The two front castors of an indoor delivery robot are too tall for its base plate, so they reach up through it to this part, which carries them. Measured from the robot's vertical axis, their swivels are 95 mm to each side and 190 mm ahead; each has a 60 x 60 top plate with four 6.2 mm holes at 48 x 48, 100 mm above the floor, and brings up to 370 N, 20 mm off its swivel in any direction. The part stands on four round pillars, 16 across with a 6.6 bore over M6 threads, at 40 to each side and 212 ahead and at 146 and 168; the skirt is later lowered past it, through an opening made up of a 490 mm circle round the axis and a 94 mm circle round each swivel. We need 150 a year.

One flat plate can hold both castors, so I laser-cut it from 6061-T6 and tap it. The castors' screws come from below, and 10 mm of thickness gives their M6 threads 1.7 diameters of aluminium.

The main rectangle is 254 x 64 and covers both screw patterns. Its corners stay about 5 mm inside the 94 mm circles that the skirt leaves free. The outer pillars lie beyond the rectangle, so a strip 20 wide with round ends runs out to them, flush with the rear edge.

That ear is the weakest place. When both wheels trail 20 mm behind their swivels, they push up 42 mm behind the inner pillars, and the outer ones stand 44 mm behind those, so each outer pillar's screw holds 370 x 42 / 44 = 353 N. At the root, 19 mm away, that makes 6.7 N m on a section of 333 mm³, or 20 N/mm². Strength would allow a thinner plate; the thickness is there for the threads.

The model, in CadQuery:

```python
"""Castor bridge. The origin lies on the robot's vertical axis, level with the plate's underside, 100 mm above the floor; ahead is -y."""

import cadquery as cq

FRONT_CASTOR_AT = (95, -190)
BRIDGE = (254, 64, 10)
BRIDGE_R = 8
BRIDGE_EAR = 20
BRIDGE_FEET = ((40, -212), (146, -168))
CASTOR_PITCH = (48, 48)
SIDES = (1, -1)  # left, right


def grid(pitch):
    return [(sx * pitch[0] / 2, sy * pitch[1] / 2) for sx in SIDES for sy in SIDES]


def paired(*points):
    """The points on the left, and then their mirror images."""
    return [(side * x, y) for side in SIDES for x, y in points]


def castor_screws(at):
    return [(x + u, y + v) for x, y in paired(at) for u, v in grid(CASTOR_PITCH)]


ear_x, ear_y = BRIDGE_FEET[1]
ears = (
    cq.Workplane("XY", origin=(0, ear_y, 0))
    .slot2D(2 * ear_x + BRIDGE_EAR, BRIDGE_EAR)
    .extrude(BRIDGE[2])
)
bridge = (
    cq.Workplane("XY", origin=(0, FRONT_CASTOR_AT[1], 0))
    .box(*BRIDGE, centered=(True, True, False))
    .edges("|Z and <Y")
    .fillet(BRIDGE_R)
    .union(ears)
    .faces(">Z")
    .workplane(origin=(0, 0, 0))
    .pushPoints(paired(*BRIDGE_FEET))
    .hole(6.6)
    .pushPoints(castor_screws(FRONT_CASTOR_AT))
    .hole(6)  # tapped
)

result = bridge
```
